Each arm of a spraying drone ends in a level carbon tube of 30 mm diameter, and this part seats a lift motor on top of it; 1,200 are needed a year. Taking the motor's axis on the tube's axis as datum, the motor's flat base lies 22 mm up and has four M4 threads on a 40 mm circle, at 45 degrees to the tube. Its cooling air enters by 9 mm holes on a 60 mm circle, everywhere but on the inboard side, and these should stay open. A matching half clamp comes from below, with M4 screws 21 mm to each side, at the axis and 26 mm inboard. The motor pulls up with 118 N and twists with 3 N m, outdoors in spray.

Seen along the tube, everything this part needs is one constant outline: half a ring, two ears for the clamp screws, a neck and a flat plate. So I extrude that section in 6061-T6, saw it and mill only the ends and holes, which suits 1,200 a year better than milling each from solid.

The ring has a 3 mm wall and stops 0.75 mm short of the tube's middle, so the clamp closes on the tube before the halves meet. The ears are 8 mm thick, which gives the M4 screws two diameters of thread. The motor's plate is 4 mm thick. Its screws go in from below through 8 mm clearance bores, and their heads seat in the plate. These bores stand 14.1 mm to each side of the tube's middle, so they break through the ring and the tube blocks them: the motor is screwed on before the saddle goes on the tube, and the clamp must come off to reach its screws again.

Under the motor the outline is rounded to 25 mm radius, which leaves the air holes practically clear. Inboard it runs on to 32 mm to hold the second pair of clamp screws.

The part in build123d (millimetres):

```python
"""Motor saddle."""

from math import cos, radians, sin
from build123d import *

CLEAR = {3: 3.4, 4: 4.5, 5: 5.5}  # clearance holes, ISO 273 medium
TUBE_D = 30
MOUNT_BACK, MOUNT_W, MOUNT_H, MOUNT_RING_D, MOUNT_GAP = 32, 50, 22, 36, 1.5
MOUNT_PLATE_T = 4
MOUNT_EAR_T = 8
MOUNT_NECK_W = 20
MOUNT_BOLT_X = (0, -26)
MOUNT_BOLT_Y = 21
MOTOR_SEAT_D = 8
MOTOR_PCD = 40
ABOVE = (Align.CENTER, Align.CENTER, Align.MIN)


def polar(r, angle):
    return r * cos(radians(angle)), r * sin(radians(angle))


MOTOR_SCREWS = [polar(MOTOR_PCD / 2, 45 + 90 * n) for n in range(4)]
MOUNT_SCREWS = [(x, side * MOUNT_BOLT_Y) for x in MOUNT_BOLT_X for side in (1, -1)]
MOTOR_SEAT_Z = MOUNT_H - MOUNT_PLATE_T + 0.5


def mount_section(ear, plate):
    """The extruded section of a half clamp: ring, ears, a neck up to the seat, and the motor's plate if it has one."""
    with BuildSketch() as section:
        Circle(MOUNT_RING_D / 2)
        Rectangle(MOUNT_W, MOUNT_GAP + 2 * ear)
        Rectangle(MOUNT_NECK_W, 2 * MOUNT_H)
        if plate:
            with Locations((0, MOUNT_H - plate / 2)):
                Rectangle(MOUNT_W, plate)
        Circle(TUBE_D / 2, mode=Mode.SUBTRACT)
        split(bisect_by=Plane.ZX.offset(MOUNT_GAP / 2))
        fillet([v for v in section.vertices() if abs(v.X) > MOUNT_NECK_W / 2 - 0.1 and v.Y > MOUNT_GAP], 1)
    return section.sketch


def half_clamp(section):
    """A length of the section, rounded off under the motor."""
    with BuildPart() as clamp:
        with BuildSketch():
            Circle(MOUNT_W / 2)
            Rectangle(MOUNT_BACK, MOUNT_W, align=(Align.MAX, Align.CENTER))
        extrude(amount=MOUNT_H)
        with BuildSketch(Plane.YZ):
            add(section)
        extrude(amount=MOUNT_BACK, both=True, mode=Mode.INTERSECT)
    return clamp.part


with BuildPart() as saddle:
    add(half_clamp(mount_section(MOUNT_EAR_T, MOUNT_PLATE_T)))
    with Locations(*MOTOR_SCREWS):
        Hole(CLEAR[4] / 2)
        Cylinder(MOTOR_SEAT_D / 2, MOTOR_SEAT_Z, align=ABOVE, mode=Mode.SUBTRACT)
    with Locations(*MOUNT_SCREWS):
        Cylinder(2, MOUNT_EAR_T + MOUNT_GAP, align=ABOVE, mode=Mode.SUBTRACT)

result = saddle.part
```
